Background: two cross rods tie the landing legs of a drone together and carry its water equipment. This connector holds a rod's end to a leg.
- Leg: round tube, 25 mm outside, undrilled here, leaning 26 degrees from upright. The connector slides on from the tube's end.
- Rod: round tube, 16 mm outside. Its axis meets the leg's axis 12 degrees off square. It ends 22 mm from the leg's axis and has a 4.5 mm cross hole 37 mm from that axis, square to the plane of both tubes.
- The rod presses down with up to 130 N, and the legs flex on landing.
- The same piece must serve all four corners, left and right.
- Water, dust and sun.
- 800 a year are needed.

The odd angle would mean a tilted set-up on a mill, but costs nothing in a printed part. PA12 also gives a little when the legs flex and doesn't scratch the tubes.

A ring 32 mm long with a 4 mm wall goes round the leg, and a 22 mm socket with a 16.4 mm bore takes the rod. One 2 mm slit runs from the ring out through the socket. An M4 bolt 17.5 mm from the leg's axis passes between leg and rod end and pinches the ring. A second at 37 mm goes through the rod's own hole, so the rod can't pull out.

Along the leg the load is about 117 N. With friction of 0.2 round the whole ring, the pinch must be 117 / (2π x 0.2) = 93 N, which is little for an M4 bolt. The piece is symmetrical about the plane of the two tubes, so turning it over suits the other hand.

CAD program (CadQuery, mm):

```python
"""Leg tee."""

import math
import cadquery as cq

GEAR_D = 25
GEAR_LEAN = 13
LEG_RAKE = 23
ROD_D = 16
CLAMP_WALL, CLAMP_SLIT, CLAMP_GRIP = 4, 2, 24
LEG_TEE = (32, 22, 37, 48, 17.5)
CLEAR = {3: 3.4, 4: 4.5, 5: 5.5}


def sin(degrees):
    return math.sin(math.radians(degrees))


def cos(degrees):
    return math.cos(math.radians(degrees))


# Angle between a leg and the upright plane through the slope of its end
LEG_SPLAY = math.degrees(math.asin(sin(GEAR_LEAN) * cos(LEG_RAKE)))

bore = GEAR_D
lean = LEG_SPLAY
sizes = LEG_TEE

length, rod_end, bolt, end, pinch = sizes
axis = cq.Vector(sin(lean), 0, cos(lean))
across = cq.Plane(origin=(0, 0, 0), xDir=(0, 1, 0), normal=axis)
bolts = [(pinch, 0), (bolt, 0)]

sleeve = cq.Workplane(across).circle(bore / 2 + CLAMP_WALL).extrude(length / 2, both=True)
socket = cq.Workplane("YZ").circle((ROD_D + 6) / 2).extrude(end)
lugs = cq.Workplane("XZ").pushPoints(bolts).circle(11 / 2).extrude(CLAMP_GRIP / 2, both=True)

slit = cq.Workplane("XY").box(end, CLAMP_SLIT, 2 * length, centered=(False, True, True))
leg_hole = cq.Workplane(across).circle(bore / 2).extrude(length, both=True)
rod_hole = cq.Workplane("YZ", origin=(rod_end, 0, 0)).circle((ROD_D + 0.4) / 2).extrude(end)
bolt_holes = cq.Workplane("XZ").pushPoints(bolts).circle(CLEAR[4] / 2).extrude(CLAMP_GRIP, both=True)

result = (
    sleeve.union(socket)
    .union(lugs)
    .cut(slit)
    .cut(leg_hole)
    .cut(rod_hole)
    .cut(bolt_holes)
)
```
